We need 400 levers a year for a hardness tester that multiplies small weights by five, with forces true to 1%. Lengths and heights are from the pivot's axis.

The lever lies in a yoke's slot, 8.02 mm wide, 14 long, floor at height 8; an M4 screw at 3.8 and a 3 mm dowel at 10.5 hold it. An M4 contact screw at 26 takes 9.75 N. At 130 hang 1.94 N, on a knife edge at height 13 whose 6 mm shank is 6 long, under a collar 2 thick. At 180, height 13, an M3 screw carries a roller on the left, where a cam begins 4.5 mm from the lever's middle plane.

A sensor at 84, height 0, looks up and reads 2 to 6 mm; the lever sinks by 1.34°. An M3 transit screw enters at 92, height 9. Brass balances the lever's weight.

The ratio is 130 / 26, and an error of 0.1 mm at the contact screw changes it by 0.1 / 26 = 0.4%. The holes for dowel, contact screw and knife edge are therefore drilled in one jig.

Weight matters more than strength, because brass has to balance it. In 7075 plate the lever weighs about 33 g; steel would make it about 90 g.

It is milled on its side, 8 mm thick, which fits the slot and leaves 0.5 mm to the cam. The root is 10 mm high, all of it thread for the contact screw. Towards the weights it thins to 6 mm, the length of the knife edge's shank, with its top 2 mm under the ridge for the collar.

The underside is flat from 60 to 158 mm, at height 5. There the sensor sees 5 mm with the lever up, and 5 - 84 x tan 1.34° = 3 mm with it down.

The model, in CadQuery:

```python
"""Lever. x runs from the pivot's axis; z = 0 is the knife edge's ridge, at height 13 above that axis."""

import cadquery as cq

CLEAR = {2: 2.4, 2.5: 2.9, 3: 3.4, 4: 4.5, 5: 5.5, 6: 6.6}
DOWEL_D = 3

ROLLER = (3, 10, 4)
ROLLER_R = ROLLER[1] / 2
PIVOT_X = -26
LEVER_SCREW_X = 3.8
LEVER_DOWEL_X = 10.5
LEVER_Z, LEVER_RATIO, LEVER_W = 521, 5, 8
LEVER_HALF, LEVER_DROP, TAIL_HALF, CRANK_XS = 5, 8, 4, (34, 60)
TRANSIT_AT = cq.Vector(66, 0, 517)
KNIFE_D = 6
KNIFE_SEAT = 2
WEIGHT_X = PIVOT_X * (1 - LEVER_RATIO)
CAM_X = 154


def outline(corners):
    """A sketch through corners (u, v) or (u, v, radius)."""
    points = [c[:2] for c in corners]
    sketch = cq.Sketch().polygon(points + points[:1])
    for u, v, radius in [c for c in corners if len(c) > 2]:
        sketch = sketch.vertices(cq.selectors.NearestToPointSelector((u, v, 0))).fillet(radius).reset()
    return sketch


edge, tail = WEIGHT_X - PIVOT_X, CAM_X - PIVOT_X
side_outline = outline([
    (0, -LEVER_HALF), (CRANK_XS[0], -LEVER_HALF, 20), (CRANK_XS[1], -LEVER_DROP),
    (tail - 22, -LEVER_DROP), (tail - 12, -TAIL_HALF, 8), (tail + ROLLER_R, -TAIL_HALF, 2),
    (tail + ROLLER_R, TAIL_HALF, 2), (tail - 8, TAIL_HALF), (tail - 20, -KNIFE_SEAT, 8),
    (edge - 14, -KNIFE_SEAT, 20), (CRANK_XS[0] + 2, LEVER_HALF), (0, LEVER_HALF),
])

top = cq.Workplane("XY", origin=(0, 0, LEVER_HALF))
side = cq.Workplane("XZ", origin=(0, -LEVER_W / 2, 0))

lever = cq.Workplane("XZ", origin=(0, LEVER_W / 2, 0)).placeSketch(side_outline).extrude(LEVER_W)
lever = lever.copyWorkplane(top).pushPoints([(LEVER_SCREW_X, 0)]).hole(CLEAR[4])
lever = lever.copyWorkplane(top).pushPoints([(LEVER_DOWEL_X, 0)]).hole(DOWEL_D)
lever = (
    lever.copyWorkplane(side)
    .pushPoints([(tail, 0), (TRANSIT_AT.x - PIVOT_X, TRANSIT_AT.z - LEVER_Z)])
    .hole(3)
)
lever = lever.copyWorkplane(top).pushPoints([(-PIVOT_X, 0)]).hole(4)
lever = lever.copyWorkplane(top).pushPoints([(edge, 0)]).hole(KNIFE_D)

result = lever
```
